- Stops a small rotary table from turning while holes are drilled, and is slackened for every new angle.
- Datum: the table's axis, and the table's underside as z = 0.
- Hole: M5, radial, axis at z −5.5, through an iron wall from 52 mm to 29 mm from the table's axis.
- Seat: a 45° cone on the iron table, facing up and out, from 25.5 mm radius at z −5 to 28 mm at z −7.5. Pressing on it clamps the table down. It must not be scored.
- The table's rim, 50 mm in radius, turns just above z = 0.
- Worked by fingers, with a screwdriver for a firmer hold. Wanted: about 4 and 8 N m at the table.
- Oily hands, chips, grease at the tip; 2,000 a year.

The tip rubs on a finished iron cone, so the screw should be the softer partner. Brass does that, needs no coating and turns quickly.

The end is a plain 3.8 mm tip, 3.5 mm long, thinner than the thread so that a flattened tip still draws out. It has a 45° cone of its own, which lies along the table's cone instead of digging in with an edge.

A 29 mm shank puts the knob's face about 55 mm from the table's axis when locked. That is some 5 mm outside the rim and 3 mm off the wall, room to keep tightening as the tip wears.

The knob is 11 mm across, which brings its top just level with the table's underside, and 9.5 mm long, with a diamond knurl for oily fingers. A 1.2 mm slot takes the screwdriver. Both holding figures are still to be tested.

The model, in CadQuery:

```python
"""Lock screw. Its z runs outward along the screw's own axis, from 0 at the knob's inner face; the tip ends at z = -29."""

from math import cos, radians, sin, tan
import cadquery as cq

EDGE, LEAD_IN = 0.5, 0.8
KNURL_ANGLE = 120
KNOB_D, KNOB_H, LOCK_L, LOCK_TIP_D, LOCK_TIP_L, LOCK_CONE = 11, 9.5, 29, 3.8, 3.5, 1.5  # tip
KNOB_KNURL = (KNOB_D, 0, KNOB_H, 30, 6)  # diamond knurl: diameter, from, to, starts, rows
DRIVER_W, DRIVER_DEPTH = 1.191, 1.2  # screwdriver slots, as wide as a stock cutter


def polar(r, angle):
    return r * cos(radians(angle)), r * sin(radians(angle))


def knurl(d, z0, z1, starts, rows):
    """What a diamond knurl takes from a drum: all but its pyramids."""
    step = (z1 - z0) / rows / 2
    radii, around = (d / 2 - step / tan(radians(KNURL_ANGLE / 2)), d / 2 - 0.02), range(2 * starts)
    grid = [[(*polar(radii[(i + j) % 2], 180 * i / starts), z0 + j * step) for i in around] for j in range(2 * rows + 1)]
    facets = [grid[0], grid[-1]]
    for j, (low, high) in enumerate(zip(grid, grid[1:])):
        for i in around:
            a, b, c, e = low[i - 1], low[i], high[i], high[i - 1]
            facets += [(a, b, c), (a, c, e)] if (i + j) % 2 else [(a, b, e), (b, c, e)]
    faces = [cq.Face.makeFromWires(cq.Wire.makePolygon([cq.Vector(*p) for p in f], close=True)) for f in facets]
    pyramids = cq.Solid.makeSolid(cq.Shell.makeShell(faces))
    return cq.Workplane("XY", origin=(0, 0, z0)).circle(d).extrude(z1 - z0).cut(cq.Workplane(obj=pyramids))


LOCK_SHANK = [
    (0, -LOCK_L),
    (LOCK_TIP_D / 2 - LOCK_CONE, -LOCK_L),
    (LOCK_TIP_D / 2, LOCK_CONE - LOCK_L),
    (LOCK_TIP_D / 2, LOCK_TIP_L - LOCK_L - 0.6),
    (2.5, LOCK_TIP_L - LOCK_L),
    (2.5, 0),
]
KNOB = [
    (KNOB_D / 2 - LEAD_IN, 0),
    (KNOB_D / 2, LEAD_IN),
    (KNOB_D / 2, KNOB_H - EDGE),
    (KNOB_D / 2 - EDGE, KNOB_H),
    (0, KNOB_H),
]

driver_slot = cq.Workplane("XY", origin=(0, 0, KNOB_H - DRIVER_DEPTH)).box(
    2 * KNOB_D, DRIVER_W, DRIVER_DEPTH, centered=(True, True, False)
)

screw = (
    cq.Workplane("XZ")
    .polyline(LOCK_SHANK + KNOB)
    .close()
    .revolve(360, (0, 0, 0), (0, 1, 0))
    .cut(driver_slot)
    .cut(knurl(*KNOB_KNURL))
)

result = screw
```
